Outer wall of an upright chamber in which an ultraviolet lamp treats pure water. Two chambers per machine make 1,000 a year. Heights are from the chamber's floor.

- A quartz sleeve, 23 mm across, stands in the middle; the water should pass it in a layer of about 6 mm.
- Below: a flat floor plate, and a centring ring 34.4 mm across and 12 mm high inside.
- Above: a neck whose spigot, 34.7 mm across, reaches 7 mm down from the top at 230 mm.
- Two water ports on one side, with 13.9 mm spigots, centred at 25 and 215 mm.
- Pipe clips for 38 mm hold the chamber.
- 3 bar in use, 9 bar at proof. All joints must be tight for good.
- The wall meets the lamp's light and must give nothing off to the water.

Ultraviolet light ages plastics, and the water is too pure for plain steel. The wall is therefore 316 stainless, which can also be welded to the floor, neck and ports.

Stock tube of 38 x 1.5 mm fits the clips and has a 35 mm bore. That leaves (35 - 23) / 2 = 6 mm of water round the sleeve, and 0.15 mm a side for the neck's spigot, enough to centre it for welding. The tube is sawn square to 230 mm, so it stands on the floor plate without further work.

Two 14 mm holes through one wall take the port spigots with 0.1 mm of play. The lower hole starts at 18 mm, above the centring ring. The upper one ends at 222 mm, 1 mm below the neck's spigot, so hardly any air is trapped above the outlet.

Pressure asks little: 0.9 x 17.5 / 1.5 = 10.5 MPa at proof.

The model, in FreeCAD:

```python
"""UV tube."""

import FreeCAD as App
import Part
from FreeCAD import Vector

UV_D = 38
UV_WALL = 1.5
UV_H = 230
UV_PORTS = (25, 215)
UV_HOLE = 14
Y = Vector(0, 1, 0)


def make_uv_tube():
    tube = Part.makeCylinder(UV_D / 2, UV_H)
    tube = tube.cut(Part.makeCylinder(UV_D / 2 - UV_WALL, UV_H))
    for z in UV_PORTS:
        tube = tube.cut(Part.makeCylinder(UV_HOLE / 2, UV_D, Vector(0, 0, z), Y))
    return tube


result = make_uv_tube()
Part.show(result)
```
